Cover the lower left side of a mobile robot, round both corners. x is from the centre line, y from the middle (front negative), z from the floor.

- Outline: side at x = 345, ends at y = ±435, corners cut 42 mm at 45°. The end skirts stop at x = 290.6. At the front corner the front skirt's ledge, its top at z = 153, reaches x = 284.2 in front of the charging socket.
- Floor plate: underside at z = 36.5, M5 threads at x = 332, y = ±150 and ±360.
- Drive wheel: up to x = 277 and z = 200, or z = 210.5 when its rocker swings up.
- A safety scanner, Ø82, hangs at x = 281, y = 372, down to z = 154. It looks forward along the side between z = 158 and 182, outside x = 285; nothing may stand there.
- Shelf: underside at z = 228. Below it hang a light strip, down to z = 225, and at x = 332 the upper cover's screw heads, down to z = 224.3. The strip's lead, 4 mm thick, runs from y = 140 to a hole in the shelf at x = 305, y = 186, and dips to z = 214 on the way.
- A charging socket (hole 22.3) sits at the front corner, at x = 264, y = −359, z = 190, facing outward at 45°.

It must come off sideways with the robot on its wheels. Expect kicks. 100 a year.

The scanner's view shapes this piece. Up to z = 153 the skirt stands at x = 345. There a ledge runs inward, and a wall rises at x = 285 to z = 223. The beam passes over the ledge with 5 mm to spare, and the wall still hides the wheel, 6.5 mm behind it.

Near the scanner a slanting piece closes the waist, but only from z = 187 upward, so the beam passes below it. The ledge has a round bite of 86 mm about the scanner.

I use 1.5 mm DC01, laser-cut, bent and powder coated. The many bends make thin sheet stiff enough for kicks. Both ends wrap round the cut corners and meet the end skirts with a 0.8 mm gap.

A 22 mm flange lies under the floor plate and takes four screws from below; once they are out, the skirt slides off sideways. At the front the waist wall turns 45° and holds the charging socket. On the way out this 45° wall passes over the front skirt's ledge, so its lower edge lies at z = 156, 3 mm higher than the ledge. With the edge at z = 153.3 there would be only 0.3 mm, which paint and bending tolerances use up, and it would catch there as soon as the loose skirt sags. The waist wall's top, at z = 223, would also catch the light strip's lead, which hangs outside it and 9 mm lower. So the wall has a notch there, from y = 130 to 200 and down to z = 210, which passes the lead with 4 mm to spare; the wheel ends at y = 100 and stays hidden.

The part in build123d (millimetres):

```python
"""Left skirt."""

import math
from functools import cache
from build123d import *

HALF_W, HALF_L, CORNER = 345, 435, 42
SHEET, SEAM_X, SEAM_GAP = 1.5, 291, 0.8
SKIRT_Z = 35
LEDGE_Z = 153
WAIST_X, WAIST_Y, WAIST_TOP, COWL_Z = 285, 380, 223, 187
COWL_SIDE = ((WAIST_X, 248), (341, 322))
LEAD_NOTCH = ((200, WAIST_TOP), (200, 210), (130, 210), (130, WAIST_TOP))  # (y, z) in the waist wall, which so passes the light strip's lead
HEM = 22
HEM_SCREW = 13
SCANNER_X = 281
SCANNER_Y = 372
SCANNER_WELL = 86
CHARGE_Z = 191
BUTTON_HOLE = 22.3
CLEAR = {2: 2.4, 3: 3.4, 4: 4.5, 5: 5.5, 6: 6.6, 8: 9, 10: 11}
TO_FRONT = Rot(90, 0, 0)
FLIP = Rot(180, 0, 0)


def half_section(*corners):
    """A sketch to revolve about z: corners (r, z), or (r, z, chamfer)."""
    points = []
    for before, corner, after in zip(corners[-1:] + corners, corners, corners[1:] + corners[:1]):
        here = Vector(corner[:2])
        points += [here + (Vector(other[:2]) - here).normalized() * corner[2] for other in (before, after)] if corner[2:] else [here]
    with BuildSketch(Plane.XZ) as sketch:
        Polygon(*points, align=None)
    return sketch.sketch


def turned(*corners):
    with BuildPart() as part:
        revolve(half_section(*corners), Axis.Z)
    return part.part


def ring(inner, outer, z0, z1, edge=0):
    return turned(*[(r, z, edge) if edge and r else (r, z) for r, z in ((inner, z0), (outer, z0), (outer, z1), (inner, z1))])


def cut(tool, places=(Location(),)):
    add([place * tool for place in places], mode=Mode.SUBTRACT)


@cache
def hole(d, depth, above=1):
    return ring(0, d / 2, -depth, above)


def grid(xs, ys, z=0):
    return [Pos(x, y, z) for x in xs for y in ys]


def both(value):
    return -value, value


def folded(thickness, outward, *walls):
    """Sheet metal. Each wall is a polygon on the outside face, drawn to sharp corners; outward is the first one's normal.
    Every further wall starts with the edge that it shares with an earlier one. The inside radius is one thickness, a relief as wide."""
    walls = [[Vector(p) for p in wall] for wall in walls]
    faces, normals, bends = [Face(Wire.make_polygon(wall)) for wall in walls], [Vector(outward).normalized()], []
    strip = lambda a, b, back, front: Face(Wire.make_polygon([a + back, b + back, b + front, a + front]))
    for k, (a, b, *rest) in enumerate(walls[1:], 1):
        along = (b - a).normalized()
        parent, edge = next((i, e) for i in range(k) for e in Wire.make_polygon(walls[i]).edges() if max(e.distance_to(a), e.distance_to(b)) < 1e-3)
        out = along.cross(normals[parent])
        out = -out if faces[parent].is_inside((a + b) / 2 + out * 0.5) else out
        on = (rest[0] - b - along * (rest[0] - b).dot(along)).normalized()
        angle, axis = out.get_angle(on), out.cross(on).normalized()
        normals.append(normals[parent].rotate(Axis((0, 0, 0), axis), angle))
        radius = thickness * (2 if on.dot(normals[parent]) < 0 else 1)
        setback = radius * math.tan(math.radians(angle / 2))
        ends = sorted((edge @ 0, edge @ 1), key=along.dot)
        reach = [far + way * setback if (far - near).length < 12 else near + way * thickness for near, far, way in zip((a, b), ends, (-along, along))]
        bends.append((parent, k, a, along, out, on, axis, angle, radius, setback, strip(*reach, -out * setback, out * 0.5), strip(a - along * 12, b + along * 12, -on * 0.5, on * setback)))
    for parent, k, *_, off_parent, off_child in bends:
        faces[parent], faces[k] = (max(faces[i].cut(off).faces(), key=lambda f: f.area) for i, off in ((parent, off_parent), (k, off_child)))
    solids = [Solid.extrude(face, -normal * thickness) for face, normal in zip(faces, normals)]
    for parent, k, a, along, out, on, axis, angle, radius, setback, *_ in bends:
        spans = [[(Vector(v) - a).dot(along) for v in faces[i].vertices() if abs((Vector(v) - a).dot(way) - setback) < 1e-3] for i, way in ((parent, -out), (k, on))]
        start, end = (a - out * setback + along * s for s in (max(map(min, spans)), min(map(max, spans))))
        centre = start + axis.cross(out) * radius
        solids.append(Solid.revolve(strip(start, end, Vector(), -normals[parent] * thickness), angle, Axis(centre, axis)))
    return solids[0].fuse(*solids[1:], tol=1e-4).clean()


def upright(a, b, z0, z1):
    """A wall that stands on the line a to b, starting with its edge at a."""
    return [(*a, z0), (*a, z1), (*b, z1), (*b, z0)]


def level(z, *points):
    return [(x, y, z) for x, y in points]


SIDE_HEM = [seat * FLIP for seat in grid([HALF_W - HEM_SCREW], (-360, -150, 150, 360), SKIRT_Z)]
LEDGE_MITRE = WAIST_X - CORNER
SOCKET_AT = Pos(WAIST_X - CORNER / 2, CORNER / 2 - WAIST_Y, CHARGE_Z - 1) * Rot(0, 0, 45) * TO_FRONT


def corner_walls(z0, z1):
    """The face of a side cover, and its wings round both corners."""
    x, y = HALF_W, HALF_L - CORNER
    walls = [upright((x, -y), (x, y), z0[0], z1[0])]
    for s in both(1):
        walls += [upright((x, s * y), (x - CORNER, s * HALF_L), z0[1], z1[1]), upright((x - CORNER, s * HALF_L), (SEAM_X + SEAM_GAP / 2, s * HALF_L), z0[1], z1[1])]
    return walls


def lid(z, *inner):
    """The flange on top of a side cover, which also closes its corners."""
    x, y, seam = HALF_W, HALF_L - CORNER, SEAM_X + SEAM_GAP / 2
    return level(z, (x, -y), (x, y), (x - CORNER, HALF_L), (seam, HALF_L), *inner, (seam, -HALF_L), (x - CORNER, -HALF_L))


left = True

x, y, y0, y1, seam = HALF_W, HALF_L - CORNER - 6, CORNER - WAIST_Y, COWL_SIDE[0][1], SEAM_X + SEAM_GAP / 2
with BuildPart() as part:
    add(folded(SHEET, (1, 0, 0), *corner_walls((SKIRT_Z, SKIRT_Z), (LEDGE_Z, LEDGE_Z - SHEET - 0.5)),
               level(SKIRT_Z, (x, -y), (x, y), (x - HEM, y), (x - HEM, -y)),
               lid(LEDGE_Z, (seam, HALF_L - 3), (WAIST_X, HALF_L - 9), (WAIST_X, 9 - HALF_L), (seam, 3 - HALF_L)),
               [(WAIST_X, y0, LEDGE_Z), (WAIST_X, y1, LEDGE_Z), (WAIST_X, y1, WAIST_TOP), *[(WAIST_X, *corner) for corner in LEAD_NOTCH], (WAIST_X, y0, WAIST_TOP)],
               upright((WAIST_X, y0), (LEDGE_MITRE + 0.3, 0.3 - WAIST_Y), LEDGE_Z + 3, WAIST_TOP),  # slides off over the front skirt's ledge
               upright(*COWL_SIDE, COWL_Z, WAIST_TOP)))
    cut(hole(CLEAR[5], 3), SIDE_HEM)
    cut(hole(SCANNER_WELL, 1.6), [Pos(SCANNER_X, SCANNER_Y, LEDGE_Z)])
    if left:
        cut(hole(BUTTON_HOLE, 3), [SOCKET_AT])

result = part.part
```
